In a quadcopter's nose, camera and transmitter float together on soft dampers. This piece joins them on the right. Datum: floor midway between the motors; x right, y forward, z up, mm.

- Transmitter face at x = 6.5, M2 threads at y = 17.25 and 42.75, z = 14.45 and 39.95.
- Camera face at x = 10. M2 pivot at (y, z) = (63.5, 23.8); a second thread 16 from it swings from straight above to 30 degrees aft and must clamp anywhere.
- The nose's wall is at x = 12.5, with windows round both camera screws. These leave the button heads, 3.6 across and 1.2 high, at least 0.8 mm free at every tilt. Three silicone balls, 3.5 long, bridge to it; each has a 5 mm collar and, inboard, a flange 6.6 across and 0.9 thick.
- Floating centre of mass: y = 46. Load per side: 1 N.
- A 4.2 mm bar crosses at (53, 44).
- Keep at least 0.8 mm free for floating.
- 0 to 40 °C; 5,000 a year.

The balls put the outer face at x = 9.0, only 2.5 mm from the transmitter. The ball's flange needs 0.9 mm of that, so bosses 1.1 mm high hold the cheek off the transmitter, and 1.4 mm remain for the wall. Glass-filled nylon keeps so thin a wall stiff, and moulding gives it its steps.

Ahead of y = 45 the wall steps outward to meet the wider camera. Its outer face there is x = 11.4, which leaves 1.1 mm to the nose's wall. The camera screws' heads, 1.2 mm high, reach x = 12.6 and would strike that wall, but its windows leave them room. A curved slot 2.2 mm wide follows the second camera screw through its 30 degrees.

Two dampers sit at y = 34.5, behind the centre of mass. The third is at y = 54.8, on a finger that reaches forward under the camera's back, so the weight hangs between them. The top edge dips to z = 40.6 below the cross bar, for a gap of 1.3 mm. Two windows lighten the plate. All holes run along x, so the mould needs no slides.

The model, in build123d:

```python
"""Right cheek."""

from functools import cache
from build123d import *

SIDES = (1, -1)
M2_CLEAR = 2.2
CAGE_IN = 12.5
VTX_Y = 30
VTX_Z = 27.2
VTX_T = 13
VTX_PITCH = 25.5
CAMERA_PIVOT = (63.5, 23.8)
CAMERA_PITCH = 16
CAMERA_W = 20
TILT_MOST = 30
CHEEK_IN, CHEEK_T, CHEEK_RAMP = 7.6, 1.4, (45.2, 47.3)
CHEEK_OUTLINE = [(14.2, 42.4), (15.6, 44), (29, 44), (31, 45), (38, 45), (41, 43), (45.5, 43), (49.5, 40.6), (55.6, 40.6), (59, 42.6), (65.6, 42.8), (67.2, 41), (66.5, 33),
                 (70, 27), (70, 20.4), (62.4, 19.4), (59.6, 23.6), (45, 23.6), (45, 13.2), (43.6, 11.6), (15.6, 11.6), (14.2, 13)]
CHEEK_FINGER = [(43, 13.6), (57, 13.6), (59, 15.8), (59, 19.8), (57, 22), (43, 22)]  # carries the front damper under the camera's back
CHEEK_WINDOWS = [[(19, 24), (19, 33.5), (23, 36), (29, 35), (41, 35), (41, 25), (32, 24)], [(51, 28), (51, 34), (59, 35), (58, 28)]]
DAMPERS = [(34.5, 41), (34.5, 16.2), (54.8, 17.8)]  # before and behind the carrier's centre of mass
COLLAR_D = 5


def level(z):
    return Plane.XY.offset(z)


def side(x):
    """The plane of outlines given as (y, z)."""
    return Plane.YZ.offset(x)


def outline(plane, points, radius=0):
    turning = sum(a[0] * b[1] - a[1] * b[0] for a, b in zip(points, points[1:] + points[:1]))
    with BuildSketch(plane) as sketch:
        Polygon(*(points if turning > 0 else points[::-1]), align=None)
        if radius:
            fillet(sketch.vertices(), radius)
    return sketch.sketch


def discs(plane, centres, diameter):
    with BuildSketch(plane) as sketch:
        with Locations(*centres):
            Circle(diameter / 2)
    return sketch.sketch


VTX_SCREWS = [(VTX_Y + i * VTX_PITCH / 2, VTX_Z + j * VTX_PITCH / 2) for i in SIDES for j in SIDES]


def cheek_line(shift):
    """The cheek's inner face seen from above, moved outboard by shift: it steps out for the camera."""
    return [(CHEEK_IN + shift, 5), (CHEEK_IN + shift, CHEEK_RAMP[0] - shift / 3), (CAMERA_W / 2 + shift, CHEEK_RAMP[1] - shift / 3), (CAMERA_W / 2 + shift, 80)]


@cache
def make_right_cheek():
    with BuildPart() as cheek:
        extrude(outline(side(CHEEK_IN), CHEEK_OUTLINE, 0.8), 5)
        extrude(outline(level(5), cheek_line(0) + cheek_line(CHEEK_T)[::-1]), 45, mode=Mode.INTERSECT)
        extrude(outline(side(CHEEK_IN), CHEEK_FINGER, 0.8), CHEEK_T)
        extrude(discs(side(CHEEK_IN), VTX_SCREWS, 4.4), VTX_T / 2 - CHEEK_IN)
        for window in CHEEK_WINDOWS:
            extrude(outline(side(0), window, 1), CAGE_IN, mode=Mode.SUBTRACT)
        extrude(discs(side(0), VTX_SCREWS + [CAMERA_PIVOT], M2_CLEAR), CAGE_IN, mode=Mode.SUBTRACT)
        extrude(discs(side(0), DAMPERS, COLLAR_D), CAGE_IN, mode=Mode.SUBTRACT)
        with BuildSketch(side(0)):
            with BuildLine(mode=Mode.PRIVATE):
                sweep_of_screw = CenterArc(CAMERA_PIVOT, CAMERA_PITCH, 90, TILT_MOST)
            SlotArc(sweep_of_screw, M2_CLEAR)
        extrude(amount=CAGE_IN, mode=Mode.SUBTRACT)
    return cheek.part


result = make_right_cheek()
```
